A glass lifter's mast is leaned by two hydraulic cylinders, and the lower eye of each, 29 mm wide, turns on a 25 mm pin carried by a pair of these brackets standing on an 8 mm steel deck. Taking the deck's top as datum, the pin's axis is 48 mm up, the pair's facing sides are 30 mm apart, and the pin's head has a notch centred 18 mm from its axis by which it must be kept from turning. The cylinder leans 20 to 35° from upright and can push 31 kN or pull 22 kN, shared by the pair; we need 600 brackets a year, and the deck frame can't go on a machine tool once it is welded.

Each bracket takes up to 15.7 kN, leaning as much as 35°. I cut it from 10 mm S355 plate by laser and weld it to the deck. The sideways part, 8.9 kN at 48 mm, bends the foot, so the plate spreads to 84 mm there: 36 MPa of bending plus 15 of compression. It narrows to 59 mm at the pin, where the pull leaves 10.8 kN on 337 mm², or 32 MPa. The top is rounded and keeps 15.5 mm of steel over the hole.

Welding would pull two finished holes out of line. The laser therefore cuts only a 20 mm pilot, and a magnetic drill in a jig opens the pair to 24.7 mm with a core drill, then reams it to 25 mm, all in place. An M5 hole 18 mm below the pin's axis takes the screw whose head stands in the notch.

CAD program (CadQuery, mm):

```python
"""Tilt foot. The origin is on the pin's axis and y points up, so the deck's top is at y = -48; LEG_TOP, DECK_Z and FOOT_Z are heights above the floor."""

import cadquery as cq

LEG_TOP = 184
DECK_T = 8
DECK_Z = LEG_TOP + DECK_T
FOOT_Z = 240
LUG_T = 10
PIN_D = 25
LOCK_OFF = 5.5
LOCK_ANGLE = -90  # the angle at which the pin's lock screw stands

low = DECK_Z - FOOT_Z

result = (
    cq.Workplane("XY")
    .polyline([(-42, low), (42, low), (22, 28), (-22, 28)])
    .close()
    .extrude(LUG_T / 2, both=True)
    .edges("|Z and >Y")
    .fillet(24)
    .faces(">Z")
    .workplane(origin=(0, 0, 0))
    .hole(PIN_D)
    .polarArray(PIN_D / 2 + LOCK_OFF, LOCK_ANGLE, 360, 1)
    .hole(5)
)
```
